This base carries a robot's receiver board and cover, and sits on two metal holders 0.9 mm thick that lie 13.5 to 31.5 mm to each side of the middle, with holes 2.8 x 1.8 mm (the short way along y) at (±18, ±10.65). Heights count from its underside: the board, 44 x 33 mm, lies at 3.6 mm, and screws 2.2 mm thick at (0, ±13) come from below through base and board into the cover, which is 51 x 42 mm outside with 15 mm corners and 1.4 mm walls; at x = -24.3, two pairs of 1.2 mm leads, 3 mm apart and centred on y = ±4.5, pass at 5.4 mm and must be gripped against the cover. It must go on and come off by hand, and its mould has no sliding cores; 20,000 a year.

The base is a 1.5 mm ABS plate with the cover's outline, plus a strip 29 x 47 mm that closes the gap between the holders. A 1 mm lip locates the cover from inside. Two bosses 5 mm across lift the board to 3.6 mm and pass the screws. Two low blocks end at 4.9 mm and press the leads up against the cover.

Four barbed pins enter the holders. A stiff pin would have to shear its barb to pass, so each stands on a tongue cut free by a slit, 8 mm from root to pin and 1 mm thick. The barb hooks under by 0.45 mm. Bending the tongue that far strains it by 1.5 x 1 x 0.45 / 8² = 1 per cent.

The barbs lead in over 30 degrees and let go over 60 degrees, by estimate at 1.5 and 6 N each. A 1 mm rib on top deepens each tongue against the pull. The slits also let the mould's core reach the backs of the barbs.

The model, in CadQuery:

```python
"""Receiver base. A barb goes in over 30 degrees with 1.5 N and lets go over 60 degrees with 6 N; its tongue is strained by 1 per cent."""

import cadquery as cq

TH = 0.9  # thickness of the metal holders, under which the barbs hook
TAPPING_HOLE = 2.4
TUBE_L = 47
DECK_FROM = 13.5
POD_PIN, POD_PIN_W, TONGUE_L, TONGUE_T, POD_BARB = (18, 11), 2.6, 8, 1, 0.5  # four barbed pins on spring tongues
POD_W = 51
POD_L = 42
POD_R = 15
POD_WALL = 1.4
POD_BASE = 1.5
POD_SCREW_Y = 13
POD_BOARD_Z = 3.6
BOARD_T = 1.2
LEAD_NOTCH_Y = 4.5
LEAD_PITCH = 3
LEAD_D = 1.2
LEAD_Z, LEAD_GRIP = POD_BOARD_Z + BOARD_T + LEAD_D / 2, 1  # base and cover pinch the leads' insulation


def rounded(width, length, radius, z, height):
    """A plate with rounded corners that stands on z."""
    return (
        cq.Workplane("XY", origin=(0, 0, z))
        .rect(width, length)
        .extrude(height)
        .edges("|Z")
        .fillet(radius)
    )


def all_round(shape):
    """A feature and its three mirror images."""
    return shape.mirror("YZ", union=True).mirror("XZ", union=True)


def tongue_slits():
    """Each frees a tongue, and lets the mould reach the back of its barb."""
    x, y = POD_PIN
    root, end = x - TONGUE_L, x + POD_PIN_W / 2
    outer, inner = TONGUE_T / 2 + 1, TONGUE_T / 2
    side = [(end + 1, outer), (root, outer), (root, inner), (end, inner)]
    slit = (
        cq.Workplane("XY")
        .polyline([(a, y + b) for a, b in side] + [(a, y - b) for a, b in side[::-1]])
        .close()
        .extrude(POD_BASE + 1)
        .edges("|Z and (<X or >X)")
        .fillet(0.45)
    )
    return all_round(slit)


inner, (x, y), back = 2 * POD_WALL + 0.3, POD_PIN, TONGUE_T / 2

base = rounded(POD_W, POD_L, POD_R, 0, POD_BASE).union(rounded(2 * DECK_FROM + 2, TUBE_L, 2, 0, POD_BASE))

# lip that locates the cover
lip = rounded(POD_W - inner, POD_L - inner, POD_R - inner / 2, POD_BASE, 1).cut(
    rounded(POD_W - inner - 2, POD_L - inner - 2, POD_R - inner / 2 - 1, POD_BASE, 1)
)
base = base.union(lip)

screws = cq.Workplane("XY").pushPoints([(0, POD_SCREW_Y), (0, -POD_SCREW_Y)])
base = base.union(screws.circle(2.5).extrude(POD_BOARD_Z))
holes = (
    cq.Workplane("XY")
    .pushPoints([(0, POD_SCREW_Y), (0, -POD_SCREW_Y)])
    .circle(TAPPING_HOLE / 2)
    .extrude(POD_BOARD_Z)
)
base = base.cut(holes)

leads = (
    cq.Workplane("XY", origin=(0, 0, POD_BASE))
    .pushPoints([(1.2 - POD_W / 2, notch) for notch in (-LEAD_NOTCH_Y, LEAD_NOTCH_Y)])
    .rect(2, LEAD_PITCH + 2)
    .extrude(LEAD_Z - LEAD_GRIP / 2 - POD_BASE, taper=3)
)
base = base.union(leads).cut(tongue_slits())

rib = TONGUE_L + POD_PIN_W / 2 + 2
ribs = (
    cq.Workplane("XY", origin=(0, 0, POD_BASE))
    .rarray(2 * x + POD_PIN_W - rib, 2 * y, 2, 2)
    .rect(rib, TONGUE_T)
    .extrude(1)
)
base = base.union(ribs)

barb = [(-back, 0), (back, 0), (back, -TH), (back + POD_BARB, -TH - 0.3), (back + POD_BARB, -TH - 0.5), (0.25, -2.7), (0.1 - back, -2.7)]
pin = (
    cq.Workplane("YZ", origin=(x, 0, 0))
    .polyline([(y + b, z) for b, z in barb])
    .close()
    .extrude(POD_PIN_W / 2, both=True)
)
base = base.union(all_round(pin))

result = base
```
